Each track wheel of a small robot is made of an inner drum, which is this part, and an outer disc bonded to it. Taking the side plate's face as zero, the wheel turns on a fixed 6 mm sleeve from 0.8 to 33.3 mm, with a 9 mm thrust washer's face at 0.8 mm. The disc's stem is 12.8 mm across from 31 to 40.6 mm, with a nose up to 9.4 mm across that reaches in to 21 mm and carries the wheel's main bearing. The track rolls at a radius of 23.75 mm on the disc's soft tyre, and its guide horns pass from 23.7 mm outward. The worst load on a wheel is 75 N, from a jammed track, and the top speed is 204 rpm. Indoor dust gets in. Production is 30,000 a year.

30,000 a year pays for a mould, and ABS bonds well to a disc of the same plastic with solvent. Apart from three small rings on its web, the drum is a round shape with a hollow side, so a straight core forms it.

The tread runs from 14 to 23 mm, which leaves 0.7 mm to the horns. Its radius is 23.7 mm, 0.05 mm under the tyre's, so the tyre touches first and the drum takes over as it gives. Rim and web are about 1.6 mm thick. The tread's inner edge steps down, and the gate's scar lies there, clear of the track.

A spigot reaches in to 1.1 mm, 0.3 mm from the thrust washer. It steadies the wheel on a land 3 mm long with a 6.2 mm bore, then opens out to leave room for grease. The hub beyond is a 13 mm socket for the disc's stem, with 0.1 mm a side for the solvent joint.

The model, in build123d:

```python
"""Wheel drum."""

import math
from build123d import *

AXLE_Z = 28.5
EDGE = 0.4
KNUCKLE_R = 1.5
BAR_H = 3.25
WALL, FIT, DRAFT = 1.6, 0.1, 1
WHEEL_R = AXLE_Z - BAR_H - KNUCKLE_R
DRUM_R = WHEEL_R - 0.05  # the soft tyre stands a little proud of the drum, and gives under load
DRUM_Z, DRUM_WEB_Z = (14, 23), 16
SPIGOT_R, DRUM_BOSS_R, DRUM_EYE_R, DRUM_EYE_D, HUB_WALL = 4.1, 6.5, 11.5, 4.5, 1.1
DRUM_RELIEF = (0.4, 1.4)  # the tread's inner edge falls away in two steps, and the gate's scar lies on the second
RIM_R = 21
DISH_R = 19.2
DISH_FLOOR_Z = 42.2
CAP_BORE_R = 4.8
STEM_R, STEM_Z = CAP_BORE_R + WALL, (31, DISH_FLOOR_Z - WALL)  # the dish's stem is bonded into the drum's hub
SLEEVE_D = 6
RUN_PLAY = 0.2
END_FLOAT = 0.3
LAND_L = 3
AXLE_WASHER = (3.2, 9, 0.8)  # bore, outside, thickness: DIN 9021, at both ends of each sleeve and under each idler's nut
SLEEVE_Z = AXLE_WASHER[2]
SPIGOT_Z = SLEEVE_Z + END_FLOAT


def lean(depth, angle=DRAFT):
    """How far a drafted wall leans over that depth."""
    return depth * math.tan(math.radians(angle))


BEARING_R = (SLEEVE_D + RUN_PLAY) / 2

(inner, outer), mouth = DRUM_Z, STEM_Z[1]
web, groove, land = DRUM_WEB_Z + WALL, inner + 1 + WALL, SPIGOT_Z + LAND_L
socket, taper = STEM_R + FIT, lean(mouth - web, 0.6)
with BuildPart() as drum:
    with BuildSketch(Plane.XZ) as section:
        Polygon((BEARING_R, SPIGOT_Z), (SPIGOT_R, SPIGOT_Z), (SPIGOT_R + lean(inner), inner + 1), (DRUM_BOSS_R, inner + 1), (DRUM_BOSS_R + 0.3, DRUM_WEB_Z),
                (DISH_R, DRUM_WEB_Z), (DISH_R + 0.4, inner + 1), (RIM_R, inner + 1), (RIM_R + 0.4, inner), (DRUM_R - 0.6, inner),
                (DRUM_R - FIT, inner + DRUM_RELIEF[0]), (DRUM_R, inner + DRUM_RELIEF[1]), (DRUM_R - lean(outer - inner, 0.6), outer), (DRUM_R - WALL, outer), (DRUM_R - WALL - lean(outer - groove), groove - 0.6),
                (RIM_R, groove), (RIM_R - 1, web), (socket + HUB_WALL + taper, web), (socket + HUB_WALL, mouth), (socket + EDGE, mouth), (socket, mouth - EDGE),
                (socket - taper, web), (BEARING_R + 0.1 + lean(web - land, 0.6), web), (BEARING_R + 0.1, land + 0.1), (BEARING_R, land), align=None)
        for corner in ((socket + HUB_WALL, web), (socket, web), (SPIGOT_R, inner + 1), (DRUM_R - WALL, groove - 0.6), (RIM_R, groove)):
            fillet(section.vertices().sort_by_distance((*corner, 0))[0], EDGE)
    revolve(axis=Axis.Z)
    with BuildSketch(Plane.XY.offset(DRUM_WEB_Z)), PolarLocations(DRUM_EYE_R, 3, 30):
        Circle(DRUM_EYE_D / 2)
        Circle(DRUM_EYE_D / 2 - 1, mode=Mode.SUBTRACT)
    extrude(amount=-1)

result = drum.part
```
